- Carries a small pinion ahead of a servo motor, held in a coupling sleeve.
- Datum: the motor's mounting face; distances run forward.
- The sleeve's bore is 22.0 mm, from 50 to 82 mm, with an 8 mm keyway 15.3 mm from the axis. An M8 set screw at 58 mm presses on the key, an 8 by 7 by 25. The motor's shaft ends at 50 mm.
- Pinion: 20.00 mm bore, 8 mm wide, rear face at 88.5 mm. It must be tight on its seat, with a 6 by 6 by 7.5 key as well.
- Torque 11 N m either way; 490 N across the axis in the middle of the pinion.
- Nothing beyond 120 mm.
- It is changed along with a worn pinion. 3,000 a year.

The load is small. At the sleeve's mouth the bending moment is 490 N × 10.5 mm = 5.1 N m, under 7 MPa even across a keyway. So plain C45, turned from bar, will do without heat treatment.

The shank is 21.97 mm, an easy sliding fit in the sleeve, and butts against the motor's shaft. Its keyway, 25 mm long, lies under the set screw.

At 88.5 mm the shank steps down and gives the pinion a shoulder. The seat there is ground to 20.04 mm, a press fit of 0.04 mm, and is only as long as the pinion. In front of it the stub is 19.97 mm and runs on to 108 mm. It is there to guide the pinion straight before the press begins. At 20.00 mm it would be as thick as the pinion's bore and leave no play, so it is 0.03 mm thinner, which gives it the same play as the shank.

The pinion's keyway is 5.97 mm wide and grips its key. At peak the key carries 1,100 N on about 4.5 by 2.5 mm, or 98 MPa, even without help from the press fit.

CAD program (CadQuery, mm):

```python
"""Pinion shaft. z = 0 is the motor's mounting face and forward is -z, so 88.5 mm in the brief is z = -88.5 here."""

import cadquery as cq

LEAD_IN = 0.5
SHAFT_L = 50
PRESS = 0.04
SLIP = 0.03
SHANK_D, STUB_D, STUB_END = 22, 20, -108
SHANK_KEY, SHANK_KEY_AT = (8, 7, 25, 4), -65  # as wide as the motor's key, since one keyway runs through the sleeve
PINION_W = 8
PINION_AT = -88.5
PINION_KEYWAY = (5.97, 6, 14, 3.5)


def keyway(d, station, key):
    """A sunk keyway along a shaft of diameter d, on the side of +x."""
    plane = cq.Plane(origin=(d / 2 - key[3], 0, station), xDir=(0, 0, 1), normal=(1, 0, 0))
    return cq.Workplane(plane).slot2D(key[2], key[0]).extrude(key[1])


PINION_END = PINION_AT - PINION_W
PINION_SHAFT = [((STUB_D - SLIP) / 2 - LEAD_IN, STUB_END), ((STUB_D - SLIP) / 2, STUB_END + LEAD_IN), ((STUB_D - SLIP) / 2, PINION_END), ((STUB_D + PRESS) / 2, PINION_END + LEAD_IN), ((STUB_D + PRESS) / 2, PINION_AT),
                ((SHANK_D - SLIP) / 2, PINION_AT), ((SHANK_D - SLIP) / 2, -SHAFT_L - 1), (SHANK_D / 2 - 1, -SHAFT_L)]
PINION_KEYWAY_AT = PINION_AT - 0.5 - PINION_KEYWAY[2] / 2
STUB_CENTRE_D = 4

result = (
    cq.Workplane("XZ")
    .polyline([(0, STUB_END + STUB_CENTRE_D / 2), (STUB_CENTRE_D / 2, STUB_END), *PINION_SHAFT, (0, -SHAFT_L)])
    .close()
    .revolve(360, (0, 0, 0), (0, 1, 0))
    .cut(keyway(SHANK_D, SHANK_KEY_AT, SHANK_KEY))
    .cut(keyway(STUB_D, PINION_KEYWAY_AT, PINION_KEYWAY))
)
```
